The nose cover of a spraying drone has no screws through its top. It stands on posts from the frame's floor instead, and people lean on it while they fill the tank.

- Distance from the floor's upper face to the head of the stud bonded under the cover: 111 mm.
- Upper end: takes an M4 stud that projects 6 mm.
- Lower end: takes an M4 × 10 screw from below, through the 3 mm floor.
- On its way up the post passes a 10 mm hole in the electronics deck, without touching it.
- Load: 200 N downward, on one post at worst.
- Inside a sealed bay, though damp.
- 12,000 a year.

A plain round post does everything asked, so it is turned from 8 mm 6061 bar, cut to 111 mm and tumbled. In the deck's 10 mm hole that leaves 1 mm all round.

The load does not set the diameter: 200 N on a 50 mm² section is 4 MPa. The threads do, since an M4 hole in an 8 mm bar keeps 2 mm of wall. Both ends are tapped 8 mm deep, enough for the 6 mm stud above and the 7 mm of screw that comes through the floor. The two ends are alike, so the post cannot be fitted upside down. A 0.4 mm chamfer takes the edge off each end.

CAD program (FreeCAD, mm):

```python
"""Cover post."""

import FreeCAD as App
import Part
from FreeCAD import Vector

PITCH = {3: 0.5, 4: 0.7, 5: 0.8, 6: 1, 8: 1.25}  # ISO metric coarse threads
Z = Vector(0, 0, 1)
ARM_Z = 478
RAIL_H = 70
FRAME_LOW = ARM_Z - RAIL_H / 2
SHEET = 3
FLOOR_Z = FRAME_LOW + SHEET
COVER_WALL = 2
NOSE_TOP = 560
POST_D = 8
STUD_HEAD_T = 1
COVER_POST = NOSE_TOP - COVER_WALL - STUD_HEAD_T - FLOOR_Z


def rod(d, at, way, length):
    return Part.makeCylinder(d / 2, length, at, way)


def hole(part, d, at, way, depth):
    return part.cut(rod(d, at, way, depth))


def tapped(part, d, at, way, depth):
    """A blind thread, drilled three pitches deeper."""
    part = hole(part, d, at, way, depth)
    return hole(part, d - PITCH[d], at, way, depth + 3 * PITCH[d])


length = COVER_POST
screw = 4

part = rod(POST_D, Vector(0, 0, 0), Z, length)
part = part.makeChamfer(0.4, [e for e in part.Edges if isinstance(e.Curve, Part.Circle)])
part = tapped(part, screw, Vector(0, 0, 0), Z, 8)
part = tapped(part, screw, Vector(0, 0, length), -Z, 8)

result = part
Part.show(result)
```
